We need the closed end of a miniature air cylinder, which also takes the hose and hangs the cylinder between two frame arms. From its end face, the 10 mm tube has a mouth tapering from 9.4 to 8.7 mm over 1 mm, a plain 8.7 mm land to 2.1 mm deep, and an M8.5 x 0.5 thread to 5.2 mm. A 7 x 1 O-ring must seal there at 10 bar. The arms are 13.4 mm apart. On a cross axis 1.8 mm behind the tube's end face, an M2 x 5 countersunk screw enters from each side through 1.6 mm of arm and a 1 mm sleeve. Thrust is 50 N. The hose is 3 mm outside and 1.8 mm inside, pushed on along the cylinder's axis; 20 mm of length is free behind the tube. Yearly need: 1,200.

Seal and hose tail share one axis and the mounting screws cross it, so one turned piece does the lot. I choose 7075-T6 because each M2 screw has only 5 - 2.6 = 2.4 mm of thread to hold in.

The O-ring sits on a 7.1 mm neck inside the 8.7 mm land, squeezed from 1 mm to 0.8 mm. An 0.7 mm pilot ahead of it keeps the ring's middle at least 1.2 mm deep, past the tapered mouth, even when air pushes it back. Sealing on the side, it stays tight if the cap backs off slightly.

The head is 12 mm across with two flats at 11.4 mm, which seat the 1 mm sleeves. The screw holes are tapped 4 mm deep and end short of the 1 mm air passage.

The 9 mm nipple has three 2.4 mm barbs, which stretch the 1.8 mm hose. Its root widens to 4 mm against knocks.

The model, in CadQuery:

```python
"""Rear cap. Its neck is the gland of the cap O-ring; the nipple points to -z."""

import cadquery as cq

LEAD_IN = 0.3
EDGE_BREAK = 0.2
M2 = 2
M2_CORE = 1.6
M2_CLEAR = 2.2
REAR_THREAD = 8.5
PILOT_L = 0.7  # on the rear cap; it keeps the O-ring beyond the lead-in
REAR_LAND_D = REAR_THREAD + 0.2
REAR_CAP_D = 12
CAP_L = 3.6
CAP_FLATS = 11.4  # seats of the sleeves
CAP_TAP_L, CAP_DRILL_L = 4, 4.6  # four pitches past the screw's tip
SPIGOT_L = 3.7
REAR_SPIGOT_L = PILOT_L + SPIGOT_L
NIPPLE_L, NIPPLE_D = 9, 2
BARB_D, BARB_L, BARB_PITCH, BARB_COUNT = 2.4, 1, 1.5, 3  # for 3 x 1.8 push-on air hose
NIPPLE_ROOT_D, NIPPLE_ROOT_L = 4, 3.5
AIR_D = 1
GLAND_W = 1.3
CAP_GLAND_D = 7.1


def spigot(thread_d, neck_d, way, start=0):
    """A cap's neck and threaded spigot from z = start, (radius, height)."""
    crest = thread_d / 2
    points = [(neck_d / 2, 0), (neck_d / 2, GLAND_W), (crest - LEAD_IN, GLAND_W), (crest, GLAND_W + LEAD_IN), (crest, SPIGOT_L - LEAD_IN), (crest - LEAD_IN, SPIGOT_L)]
    return [(r, start + way * z) for r, z in points]


tip = -CAP_L - NIPPLE_L
barbs = []
for k in range(BARB_COUNT):
    start = tip + k * BARB_PITCH
    barbs += [(NIPPLE_D / 2, start), (BARB_D / 2, start + BARB_L), (NIPPLE_D / 2, start + BARB_L)]
root = [(NIPPLE_D / 2, -CAP_L - NIPPLE_ROOT_L), (NIPPLE_ROOT_D / 2, -CAP_L)]
rim = REAR_CAP_D / 2
head = [(rim - EDGE_BREAK, -CAP_L), (rim, -CAP_L + EDGE_BREAK), (rim, -EDGE_BREAK), (rim - EDGE_BREAK, 0)]
plug = [(REAR_LAND_D / 2, 0), (REAR_LAND_D / 2, PILOT_L), *spigot(REAR_THREAD, CAP_GLAND_D, 1, PILOT_L)]

cap = (
    cq.Workplane("XZ")
    .polyline([(0, tip), *barbs, *root, *head, *plug, (0, REAR_SPIGOT_L)])
    .close()
    .revolve(360, (0, 0, 0), (0, 1, 0))
    .intersect(cq.Workplane("XY").box(CAP_FLATS, 2 * REAR_CAP_D, 4 * REAR_CAP_D))
)
cap = cap.faces(">Z").workplane(origin=(0, 0, 0)).hole(AIR_D)
for flat in ("<X", ">X"):
    cap = cap.faces(flat).workplane(origin=(0, 0, -CAP_L / 2)).cskHole(M2, M2_CLEAR, 90, CAP_TAP_L)
    cap = cap.faces(flat).workplane(origin=(0, 0, -CAP_L / 2)).hole(M2_CORE, CAP_DRILL_L)

result = cap
```
